Linear bearing for the moving electrode of a vacuum capacitor, on the air side. Heights are from its seat.

- Seat: hole 19.8, in a pocket threaded M25 × 1 (24 clear). The part must shift 0.4 each way there, then be held by a ring 5 high with a 20.8 bore, whose top stays below 8.
- Sleeve: ground stainless steel, 14.97, greased, sliding 18.75.
- Electrode tip: at -91.4 at full mesh. Bearing play may move it 0.05 sideways.
- Cap: M20 × 1 inside, 5.5 deep, its 29 mm base on a face at 8.
- Stop: a nut's head, 18 across, lands on this part at 12.75 with 425 N (310 from the thread in homing, 115 from the bellows).
- Side load: 100 N on the cap's shaft, at 66.
- Room below: 30 across, down to -52.6.
- Up to 125 °C, 100,000 sweeps.
- 2,000 a year, one each.

Tilt matters most, because the electrode's tip hangs far below its bearing. I use the depth available: a tail 49 long, which ends 3.6 above the moving parts and makes the guide 61.75 long in all.

- **Bore:** 15, so the play is 0.03. The tip then moves 0.015 + 42.4 × 0.03 / 61 = 0.036 mm, inside the 0.05. Only 14 mm at each end bears; between them the bore opens to 15.6 and stores grease.
- **Material:** turned phosphor bronze runs well on greased stainless steel and expands almost equally, so the play lasts when hot.
- **Shift:** tail 19, flange 23.2 and neck 20 each leave 0.4 all round.
- **Flange:** 2.5 thick, which puts the ring's top at 7.5. Tipping on its edge under the side load, the cap lifts it with about 100 × 58 / 14.5 = 400 N.
- **Neck:** threaded M20 × 1 for the cap, its end face is the stop. Its thinnest section, 18.6 over 15 at the thread relief, gets at most 425 / 95 = 4.5 MPa from homing.

The part in OpenSCAD (millimetres):

```openscad
// Guide. Fitted after sealing. Two lands with grease between them bear the sleeve; the neck takes the cap and stops the nut.

$fn = 96;

STROKE = 18.75;
GUIDE_BORE = 15;
GUIDE_D = 19;
GUIDE_L = 49;
GUIDE_FLANGE_T = 2.5;
NECK_D = 20;  // M20 x 1
GUIDE_LAND = 14;
GREASE_D = 15.6;
SEAT_DEPTH = 8;
CLAMP_D = 25;
SHIFT = 0.4;  // the guide can be shifted that far each way to centre the electrodes
NUT_HEAD = 4;
// of the fastening threads
PITCH = 1;
RELIEF_W = 2;
RELIEF_DEPTH = 0.7;
CHAMFER = 0.3;
GUIDE_FLANGE_D = CLAMP_D - PITCH - 2 * SHIFT;
CAP_H = 40;
RECESS_H = 3.5;
BEARING_H = 6;
BUSH_L = 4;
BUSH_T = 1;
WEB_H = CAP_H - BEARING_H - BUSH_L + BUSH_T;
CEILING_H = WEB_H - RECESS_H;
NECK_TOP = SEAT_DEPTH + CEILING_H - NUT_HEAD - STROKE;

rotate_extrude()
    polygon([
        // bottom end
        [GUIDE_BORE / 2 + CHAMFER, -GUIDE_L],
        [GUIDE_D / 2 - CHAMFER, -GUIDE_L],
        [GUIDE_D / 2, -GUIDE_L + CHAMFER],
        // flange
        [GUIDE_D / 2, 0],
        [GUIDE_FLANGE_D / 2, 0],
        [GUIDE_FLANGE_D / 2, GUIDE_FLANGE_T],
        // thread relief
        [NECK_D / 2 - RELIEF_DEPTH, GUIDE_FLANGE_T],
        [NECK_D / 2 - RELIEF_DEPTH, GUIDE_FLANGE_T + RELIEF_W],
        [NECK_D / 2, GUIDE_FLANGE_T + RELIEF_W],
        // neck
        [NECK_D / 2, NECK_TOP - RELIEF_DEPTH],
        [NECK_D / 2 - RELIEF_DEPTH, NECK_TOP],
        [GUIDE_BORE / 2 + CHAMFER, NECK_TOP],
        [GUIDE_BORE / 2, NECK_TOP - CHAMFER],
        // grease space between the lands
        [GUIDE_BORE / 2, NECK_TOP - GUIDE_LAND],
        [GREASE_D / 2, NECK_TOP - GUIDE_LAND],
        [GREASE_D / 2, GUIDE_LAND - GUIDE_L],
        [GUIDE_BORE / 2, GUIDE_LAND - GUIDE_L],
        [GUIDE_BORE / 2, -GUIDE_L + CHAMFER]
    ]);
```
